A welded column 2.8 m tall stands on a travelling steel plate by this foot. From the middle of the column's front face (x sideways, y back, in mm), its four 70 mm square posts stand at x ±105, y 35 and 130. The plate has M16 threads at y −52 (x ±23, ±69) and y 200 (x ±45, ±135), and 8 mm dowels at x ±160, y 83. A pack of shims 40 mm square, 1.5 to 4.5 mm thick, lies round each bolt and sets the column plumb. A sheet skirt hangs in front, its back at y −79, on M6 screws at x ±130. The arm tips the column forward with 2.6 kN m, and a full-speed run into the end stops tips it sideways with about 7 kN m. The shop's grinder takes at most 0.5 mm off a face. Forty are needed yearly.

Welding pulls a thick plate hollow, and a hollow foot would rock on its shims. So the foot is plasma-cut from 25 mm S235, welded to the posts, and only then ground flat underneath by 0.5 mm, drilled and painted. It needn't be square to the column, since the shims take that up.

Both moments at once pull an outer rear bolt with 7000 × 0.135 / 0.051 + 2600 / 0.252 / 4 = 21,100 N. That bolt stands 35 mm behind its post, so a strip 90 mm wide and 24.5 mm thick sees about 82 MPa, well below S235's yield.

The plate measures 360 × 304 mm. It reaches 20 mm past the dowels and 25 mm past the rear bolts, and its front edge carries the skirt's two M6 threads. The bolt holes are 17.5 mm. The dowel holes are 8.2 mm, because the foot tilts a little on its shims.

The model, in CadQuery:

```python
"""Column foot."""

import cadquery as cq

PITCH = {4: 0.7, 5: 0.8, 6: 1, 8: 1.25, 10: 1.5, 12: 1.75, 16: 2}
CLEAR = {4: 4.5, 5: 5.5, 6: 6.6, 8: 9, 10: 11, 12: 13.5, 16: 17.5}
DOWEL_D = 8
FACING = 0.5
DOWEL_SLIP = DOWEL_D + 0.2  # in a plate that tilts on its shims


def row(pitch, count):
    return [(k - (count - 1) / 2) * pitch for k in range(count)]


def grid(xs, ys):
    return [(x, y) for x in xs for y in ys]


def both(size):
    return (-size, size)


COLUMN_FOOT_T = 25 - FACING
FOOT_HALF, FOOT_FRONT, FOOT_BACK = 180, -219, 85
FOOT_BOLTS = grid(row(46, 4), [-192]) + grid(row(90, 4), [60])
FOOT_DOWELS = grid(both(160), [-57])
SKIRT_SCREW_XS = both(130)


def tap(face, points, d, depth):
    """Blind tapped holes: the drill goes three pitches deeper and leaves its point."""
    pitch = PITCH[d]
    core, floor = round(d - pitch, 1) / 2, -depth - 3 * pitch
    tool = (
        cq.Workplane("XZ")
        .polyline([(0, 0), (d / 2, 0), (d / 2, -depth), (core, -depth), (core, floor), (0, floor - 0.6 * core)])
        .close()
        .revolve(360, (0, 0, 0), (0, 1, 0))
        .val()
    )
    return face.pushPoints(points).eachpoint(lambda loc: tool.moved(loc), useLocalCoordinates=True)


def make_column_foot():
    """Its underside is ground flat after welding; the shims under its bolts set the column plumb.
    The underside lies on z = 0, and the column's front face at y = -140."""
    front = cq.Workplane("XZ", origin=(0, FOOT_FRONT, 0))
    return (
        cq.Workplane("XY")
        .box(2 * FOOT_HALF, FOOT_BACK - FOOT_FRONT, COLUMN_FOOT_T, centered=False)
        .translate((-FOOT_HALF, FOOT_FRONT, 0))
        .faces(">Z")
        .workplane(origin=(0, 0, 0))
        .pushPoints(FOOT_BOLTS)
        .hole(CLEAR[16])
        .faces(">Z")
        .workplane(origin=(0, 0, 0))
        .pushPoints(FOOT_DOWELS)
        .hole(DOWEL_SLIP)
        .cut(tap(front, grid(SKIRT_SCREW_XS, [COLUMN_FOOT_T / 2]), 6, 12))
    )


result = make_column_foot()
```
